One cross pin links a pull rod to both jaws of an underwater gripper. Measured from the middle plane, the rod's 2 mm tab sits at the centre and has a 4 mm hole. Four sliding bearing blocks with 4 mm bores follow, centred 2 and 4 mm out on each side, and the jaws end at 5 mm on both sides. At full grip the rod pulls with 750 N, and the blocks must stay free to turn and slide. Standard washers, 0.8 mm thick on one side and 0.5 mm on the other, retain the stack, and an M3 locknut closes it. When the jaws shut, the ends dip into a slot 13 mm wide. It has to come out with hand tools after long use in sea water. 200 a year.

A locknut tightened on the jaws would clamp them, so the pin has a shoulder. Its plain shank is 11 mm long: 0.8 mm for the washer under the head, 10 mm for the jaws and 0.2 mm of play. The nut and its washer pull up against the shank's end, and everything between stays loose.

The shank is 3.95 mm thick. Each block takes about 190 N of the pull, and with the sideways forces of the open jaws the bending moment at the middle is about 1000 N mm. Over a section modulus of 6.05 mm³ that is 165 MPa, under the roughly 205 MPa yield of stainless steel 316, which also stands sea water.

It is turned in one piece. A relief before the M3 tail lets the thread run out clear of the shoulder. The button head is 7.6 mm wide and 2.2 mm high, so it fits the slot, and a 2.5 mm hexagon is broached into it for a hand key.

The part in CadQuery (millimetres):

```python
"""Centre pin."""

import math
import cadquery as cq

PLAY = 0.05  # comes off the shank, to run in the 4 mm bores
PIN_D = 4
PIN_HEAD_D, PIN_HEAD_H, PIN_HEX, PIN_HEX_DEEP, PIN_GRIP, PIN_RELIEF, PIN_TAIL = 7.6, 2.2, 2.5, 1.3, 11, 0.9, 6


def drill(d, depth, point=140):
    """A blind hole with the drill's cone, from z = 0 downward."""
    tip = d / 2 / math.tan(math.radians(point / 2))
    return (
        cq.Workplane("XZ")
        .polyline([(0, 0), (d / 2, 0), (d / 2, -depth), (0, -depth - tip)])
        .close()
        .revolve(360, (0, 0, 0), (0, 1, 0))
    )


def pin_section():
    """Button head, a plain shank for the bearing blocks, and an M3 tail; z = 0 is under the head, and the jaws' middle plane is at z = -5.8."""
    end = -PIN_GRIP - PIN_TAIL
    shank_r = (PIN_D - PLAY) / 2
    crown = (PIN_HEAD_D / 2 - 1.3, PIN_HEAD_H)
    rim = (PIN_HEAD_D / 2, 0.7)
    points = [
        (0, PIN_HEAD_H),
        crown,
        rim,
        (PIN_HEAD_D / 2, 0),
        (shank_r, 0),
        (shank_r, -PIN_GRIP),
        (1.15, -PIN_GRIP),
        (1.15, -PIN_GRIP - PIN_RELIEF),
        (1.5, -PIN_GRIP - PIN_RELIEF),
        (1.5, end + 0.3),
        (1.5 - 0.3, end),
        (0, end),
        (0, PIN_HEAD_H),
    ]
    return (
        cq.Sketch()
        .polygon(points)
        .vertices(cq.selectors.NearestToPointSelector((*crown, 0)))
        .fillet(2)
        .reset()
        .vertices(cq.selectors.NearestToPointSelector((*rim, 0)))
        .fillet(0.8)
        .reset()
    )


pin = cq.Workplane("XZ").placeSketch(pin_section()).revolve(360, (0, 0, 0), (0, 1, 0))

socket = (
    cq.Workplane("XY", origin=(0, 0, PIN_HEAD_H))
    .polygon(6, PIN_HEX / math.cos(math.pi / 6))
    .extrude(-PIN_HEX_DEEP)
)
pin = pin.cut(socket)
pin = pin.cut(drill(PIN_HEX, PIN_HEX_DEEP + 0.5).translate((0, 0, PIN_HEAD_H)))

result = pin
```
